240 a year: a bracket that hangs a chain wheel from the top of a moving forklift mast stage. The datum is the wheel's axis, which runs sideways. Above it, at 385 mm, is the underside of the stage's cap plate. Ahead, at 83 mm, is the rear face of a crossbar that spans heights 185 to 385. Both can carry load. A fixed beam passes 83 mm behind the axis and must be cleared. The wheel turns on a stub with a 24.9 mm spigot, 10 mm long, and the chain's middle runs 24 mm outside the bracket's outer face. Both strands pull down, 32 kN together at rated load and 40 kN if the relief valve opens. A 12 mm keeper pin sits 88 mm above the axis. One of the two brackets also carries a light hose wheel inside, on the same axis and spigot size.

The chain runs beside the bracket, so it bends the plate as well as pulling it, and thickness matters more than width. With 25.4 mm of S355, the chain is 36.7 mm from the plate's middle. At the narrow lower end, 100 mm wide, 40 kN gives 137 MPa of bending and 16 of tension.

The plate is laser-cut. Its 25 mm hole takes the stub's spigot with 0.1 mm of play. A laser doesn't hold that through 25.4 mm of steel, so the hole is cut at 23 mm and bored to 25. The wheel is then placed by the hole and not by the welder. The hole goes right through, so the hose wheel's stub fits from the other side. The lower end is rounded and reaches 50 mm round the axis. The rear edge runs straight up, 33 mm clear of the fixed beam. The front edge slopes out to meet the crossbar over its full 200 mm of height.

Welded to both the crossbar and the cap plate, the bracket is held along two edges at right angles, which stops the offset chain from twisting it. Flat and plain, the same piece serves left and right.

The model, in FreeCAD:

```python
"""Sheave hanger.

The sketch runs forward from the truck's tail and up from the floor; the wheel's axis is at (1372, 3085) in it.
"""

import FreeCAD as App
import Part
from FreeCAD import Vector

T25 = 25.4
PILOT = 25  # holes that place the welded stubs
RAIL = (175, 60, 25)
RAIL_Y = 1607.5
RAIL_Z = (150, 3470)
RAIL_REAR = RAIL_Y - RAIL[0] / 2
MIDDLE_TIE_Y = RAIL_REAR - 65
MAIN_AT = (480, 1372)
MAIN_SHEAVE_Z = 3085

CAP_Z = RAIL_Z[1]

y = MAIN_AT[1]

points = [
    Vector(y - 50, MAIN_SHEAVE_Z - 50, 0),
    Vector(y + 50, MAIN_SHEAVE_Z - 50, 0),
    Vector(MIDDLE_TIE_Y, CAP_Z - 200, 0),
    Vector(MIDDLE_TIE_Y, CAP_Z, 0),
    Vector(y - 50, CAP_Z, 0),
]
plate = Part.Face(Part.makePolygon(points + points[:1])).extrude(Vector(0, 0, T25))

# the two upright edges below the wheel
corners = [
    e for e in plate.Edges
    if abs(e.CenterOfMass.z - T25 / 2) < 0.01 and e.CenterOfMass.y < MAIN_SHEAVE_Z - 49
]
plate = plate.makeFillet(45, corners)

result = plate.cut(Part.makeCylinder(PILOT / 2, T25 + 2, Vector(y, MAIN_SHEAVE_Z, -1)))
Part.show(result)
```
